A cabinet on a mobile machine has four corner posts of 30 mm square steel tube with a 4 mm wall, welded to a deck and 813 mm tall. This part joins the tops of a front and a rear post, whose facing sides are 466 mm apart, and must not stand above the posts or beyond their outer faces, because a flat cover lies against them. People push the machine by the cabinet's top with about 200 N lengthwise, indoors among wet paint; 120 are needed a year.

Pushed at the top, the four posts sway together. Each carries 50 N, and with both ends held the corner moment is 50 x 0.813 / 2 = 20 N m.

The same 30 mm square tube as the posts, with a 4 mm wall, has a section modulus of about 3,000 mm³ with its rounded corners and sees 7 MPa. A lighter section would also hold, but this one lies flush with the posts on every side and gives the weld equal walls to join.

It is S235, sawn square to 466 mm, and has no holes. It is welded between the posts and coated dark grey with the frame.

The part in CadQuery (millimetres):

```python
"""Side rail."""

import cadquery as cq

CAB_FRONT = 200
CAB_REAR = 733
SHEET = 2
POST = 30
POST_WALL = 4
PACKING = 3
POST_Y = (CAB_FRONT + SHEET + POST / 2, CAB_REAR - SHEET - PACKING - POST / 2)

length = POST_Y[1] - POST_Y[0] - POST

tube = (
    cq.Workplane("XY")
    .rect(POST, POST)
    .extrude(length)
    .edges("|Z")
    .fillet(POST_WALL)
    .faces(">Z")
    .workplane()
    .rect(POST - 2 * POST_WALL, POST - 2 * POST_WALL)
    .cutThruAll()
)

result = tube
```
